A tiny outer-rotor motor needs a fixed core that joins stator, bearings and airframe. Heights are from the airframe's seating face, in mm.

- The airframe has a 3.5 centre hole. Three M1.4 screws on a 6.6 circle reach 1.5 above the face.
- Two flanged bushes, 2.0 outside and 1.5 long, seat at heights -0.4 and 6.65, in line with each other.
- A stator with a 2.84 bore occupies 3.7 to 5.7.
- A terminal board 0.8 thick rests at 1.75. Its 3.6 hole has a flat 1.55 from the axis, facing midway between two screws, which must fix its angle.
- Winding ends are soldered from below at radius 3.25, midway between the screws, and need clear access.
- Torque is 1.8 mN m, peaking at 4.2; the stator's heat leaves through this part.
- 40,000 a year.

Bearing alignment and heat decide this part. I turn it from 6061-T6 bar and ream the 2.0 mm bore right through in one chucking, so both bushes share an axis. The aluminium leads heat from the stator to the flange.

The tube is 2.8 mm outside, which leaves a 0.4 mm wall and a 0.02 mm bond gap all round under the stator. A 3.5 mm neck below it sets the stator's height and passes through the terminal board. A flat milled 1.5 mm from the axis keys that board.

The flange is 1.5 mm thick: five turns of M1.4 x 0.3 thread, with the screw tips ending flush. It is milled to three lobes around the screws. Between them the body shrinks to 2.2 mm radius, which opens the soldering points. A small ledge lifts the terminal board 0.25 mm clear of flange and screw tips. A 3.3 mm pilot, 0.4 mm deep, centres the motor in the airframe.

The model, in CadQuery:

```python
"""Motor base. The airframe's seating face, the brief's zero, lies at z = SEAT_TOP, so each z here is 1.5 more than the brief's height."""

import math
import cadquery as cq

SEAT_TOP = 1.5
MOTOR_PCD = 6.6
MOTOR_SCREW = 1.4
PILOT_FOOT, BASE_PILOT_D, FLANGE_TOP, BASE_LOBE, BASE_R = 1.1, 3.3, 3.0, 1.4, 2.2
LEDGE_D, LEDGE_TOP, NECK_D, NECK_FLAT, STATOR_FOOT, TUBE_D, TUBE_TOP, TUBE_BORE = 4.2, 3.25, 3.5, 1.5, 5.2, 2.8, 8.15, 2.0


def turned(points):
    """A solid of revolution about z through (radius, z)."""
    return cq.Workplane("XZ").polyline(points).close().revolve(360, (0, 0, 0), (0, 1, 0))


def base_flange():
    height = FLANGE_TOP - SEAT_TOP
    plane = cq.Workplane("XY", origin=(0, 0, SEAT_TOP))
    lobes = plane.polarArray(MOTOR_PCD / 2, 0, 360, 3).circle(BASE_LOBE).extrude(height)
    return (
        plane.circle(BASE_R).extrude(height)
        .union(lobes)
        .edges("|Z")
        .filter(lambda e: abs(math.hypot(e.Center().x, e.Center().y) - BASE_R) < 0.01)
        .fillet(1.2)
        .faces(">Z").workplane(origin=(0, 0, FLANGE_TOP))
        .hole(TUBE_BORE)
        .polarArray(MOTOR_PCD / 2, 0, 360, 3)
        .hole(MOTOR_SCREW)
    )


base = turned([(TUBE_BORE / 2, PILOT_FOOT), (BASE_PILOT_D / 2, PILOT_FOOT), (BASE_PILOT_D / 2, SEAT_TOP), (LEDGE_D / 2, SEAT_TOP), (LEDGE_D / 2, LEDGE_TOP), (NECK_D / 2, LEDGE_TOP),
               (NECK_D / 2, STATOR_FOOT), (TUBE_D / 2, STATOR_FOOT), (TUBE_D / 2, TUBE_TOP - 0.15), (TUBE_D / 2 - 0.15, TUBE_TOP), (TUBE_BORE / 2, TUBE_TOP)])
base = base.union(base_flange())

# the flat clocks the terminal board, and the winding's ends clock the stator to that
flat = (
    cq.Workplane("XY")
    .box(1, NECK_D, STATOR_FOOT - LEDGE_TOP, centered=(False, True, False))
    .translate((-NECK_FLAT - 1, 0, LEDGE_TOP))
)

result = base.cut(flat)
```
